- Closes the belt drive under an electric cylinder against grit and fingers.
- Fits round an aluminium plate 136.4 x 276.4 mm and 17 mm thick, corners chamfered 2 mm. Datum: the plate's top face and centre.
- The plate's edges have M5 threads 10 mm below the top: two on each short edge at ±35 mm, two on each long edge at ±75 mm.
- Inside, the lowest turning part reaches 73.5 mm below the datum. Pulleys and belt stay within 54 mm of the long centre line.
- Room outside: 165 mm wide, 320 mm long, 85 mm below the datum.
- The finished unit, about 33 kg, is stood on it in the store.
- Comes off for belt changes. Dusty workshops. 300 a year.

A pan with a floor and four walls does this in one piece. At 300 a year a press tool would never pay, so it is laser-cut from 1.52 mm DC01, bent up with a 1.6 mm inside radius and painted.

Outside it measures 140 x 280 x 76 mm, which leaves 0.3 mm a side round the plate. The walls meet at the corners with a 0.5 mm seam, so no welding is needed. Left bare, the corners would let grit in: the seams are open, and below each one the bends leave a gap about 3 mm square and 4.6 mm high. All four seams and gaps are therefore filled with sealant after painting, wiped flush so that the plate still goes in and the cover stands flat. Grit would also get in round the plate: through the 0.3 mm gap and, at each chamfered corner, through a three-cornered hole that reaches 2.6 mm along each wall. Once the cover is screwed on, a bead of sealant closes this joint all round, kept below the plate's top face. It is cut for a belt change and laid afresh afterwards. The rim stops 1 mm below the plate's top face and cannot foul what is bolted there.

The floor's inner face lies 75.5 mm below the datum, 2 mm clear of the lowest turning part.

The eight holes are 6 mm for M5 screws; the extra millimetre takes up bending error. In the store, 33 kg comes to about 40 N a screw.

The model, in build123d:

```python
"""Belt cover.

Z = 0 is the outside of the floor, 77 mm below the plate's top face. X = Y = 0 is the axis of the cylinder's screw; the plate's centre lies at Y = 75.
The "case" is the cover together with the plate, so its top is the plate's top face.
Only the sheet is modelled: sealant fills the four corners after painting, and a bead of it closes the joint round the plate once the cover is screwed on.
"""

from build123d import *

CASE_W, CASE_L = 140, 280
CASE_FRONT = 65  # ahead of the screw's axis
CASE_H = 77
CASE_Y = CASE_L / 2 - CASE_FRONT
SHEET, BEND_R = 1.52, 1.6
COVER_H = 76
COVER_SEAM = 0.5
COVER_HOLE = 6
COVER_SCREW_X, COVER_SCREW_Y, COVER_SCREW_DOWN = 35, 75, 10  # from the middle of the case, and from its top
Z_COVER_SCREW = CASE_H - COVER_SCREW_DOWN
LOW = (Align.CENTER, Align.CENTER, Align.MIN)
HIGH = (Align.CENTER, Align.CENTER, Align.MAX)


def cover_screws(width, length):
    """Place and outward direction of the eight cover screws on a case of that size."""
    ends = [((x, CASE_Y + s * length / 2), (0, s, 0)) for s in (-1, 1) for x in (-COVER_SCREW_X, COVER_SCREW_X)]
    return ends + [((s * width / 2, CASE_Y + y), (s, 0, 0)) for s in (-1, 1) for y in (-COVER_SCREW_Y, COVER_SCREW_Y)]


def facing(at, way):
    return Plane(origin=at, z_dir=way).location


outer = BEND_R + SHEET
with BuildPart() as cover:
    for plane, span, run in ((Plane.XZ.offset(-CASE_Y), CASE_W, CASE_L), (Plane.YZ.shift_origin((0, CASE_Y, 0)), CASE_L, CASE_W)):
        with BuildSketch(plane) as channel:  # floor and two walls
            Rectangle(span, COVER_H, align=(Align.CENTER, Align.MIN))
            fillet(channel.vertices().group_by(Axis.Y)[0], outer)
            with Locations((0, SHEET)):
                RectangleRounded(span - 2 * SHEET, 2 * COVER_H, BEND_R, align=(Align.CENTER, Align.MIN), mode=Mode.SUBTRACT)
        extrude(amount=run / 2 - outer, both=True)
    for side in (-1, 1):  # the walls run on above the bends and close the corners
        with Locations((0, CASE_Y + side * (CASE_L - SHEET) / 2, outer + SHEET)):
            Box(CASE_W, SHEET, COVER_H - outer - SHEET, align=LOW)
        with Locations((side * (CASE_W - SHEET) / 2, CASE_Y, outer + SHEET)):
            Box(SHEET, CASE_L - 2 * (SHEET + COVER_SEAM), COVER_H - outer - SHEET, align=LOW)
    with Locations(*[facing((*at, Z_COVER_SCREW), way) for at, way in cover_screws(CASE_W, CASE_L)]):
        Cylinder(COVER_HOLE / 2, 2 * SHEET, align=HIGH, mode=Mode.SUBTRACT)

result = cover.part
```
